We need 360,000 a year of a small fixed terminal for a normally open contact block, two to a block. It carries a silver contact at one end and clamps one or two 1 mm² wires from other blocks at the other. Distances count from the axis of the block's plunger.

The plastic case offers a straight seat 7.4 mm wide, from 3.8 to 18.6 mm out. Beyond 8.4 mm it is 1.2 mm high; nearer the plunger it opens into the contact chamber, which has room for the rivet's head and, under the strip, 0.6 mm for its tail. The contact is a silver rivet with a 1.3 mm shank, centred at 6 mm and facing the buttons. A moving bridge presses on it with about 0.8 N at the end of its travel.

At 14.8 mm an M3.5 × 6 screw, pitch 0.6 mm, comes from the opposite side. Its 6.8 mm washer clamps the wires against the terminal, at an estimated 0.8 N m. On the button side the case has a space 5 mm wide for the screw's tip.

The circuit is 230 V AC behind a 10 A fuse. The block sits in a closed housing outdoors, at -25 to +40 °C.

Contact and screw lie on one level, so a flat strip does the job: 14.6 mm long, 7.2 mm wide and 1 mm thick. At 10 A its 7.2 mm² carries 1.4 A/mm².

The thread is the difficulty. In 1 mm of brass an M3.5 screw finds 1 / 0.6 = 1.7 turns, too few for a screw tightened to 0.8 N m. So the hole is drawn up into a collar 1 mm proud of the strip, which gives 2 mm and 3.3 turns. The collar is 4.5 mm across and stands on the button side, in the space for the screw's tip. The other face stays flat for the wires.

The width leaves only 0.1 mm on each side in the seat, so the strip cannot turn with the screw, and it backs the whole 6.8 mm washer.

C260 brass conducts well and is ductile enough for the collar. At 360,000 a year a progressive die pays: it pierces the 1.3 mm rivet hole, draws and taps the collar, and blanks the piece.

The model, in OpenSCAD:

```openscad
// NO terminal. y counts outward from the plunger's axis; z counts from the block's
// mounting face, which is toward the buttons, and +z points to them.

$fn = 96;

STRIP = 1;
STRIP_W = 7.2;
STRIP_Y = [3.9, 18.5];
SCREW_Y = 14.8;
LAND_Z = -16.4;
TAP_D = 3.5;
COLLAR_H = 1;
TIP_Y = 6;
TIP_SHANK = 1.3;
eps = 0.01;

module strip() {
    r = STRIP / 2;
    linear_extrude(STRIP)
        offset(r = r)
            translate([-STRIP_W / 2 + r, STRIP_Y[0] + r])
                square([STRIP_W - 2 * r, STRIP_Y[1] - STRIP_Y[0] - 2 * r]);
}

// A terminal strip with its rivet hole and its drawn collar, tapped M3.5.
module pierced() {
    difference() {
        union() {
            children();
            translate([0, SCREW_Y, 0])
                cylinder(d = TAP_D + STRIP, h = STRIP + COLLAR_H);
        }
        translate([0, SCREW_Y, -eps])
            cylinder(d = TAP_D, h = STRIP + COLLAR_H + 2 * eps);
        translate([0, TIP_Y, -eps])
            cylinder(d = TIP_SHANK, h = STRIP + 2 * eps);
    }
}

translate([0, 0, LAND_Z])
    pierced() strip();
```
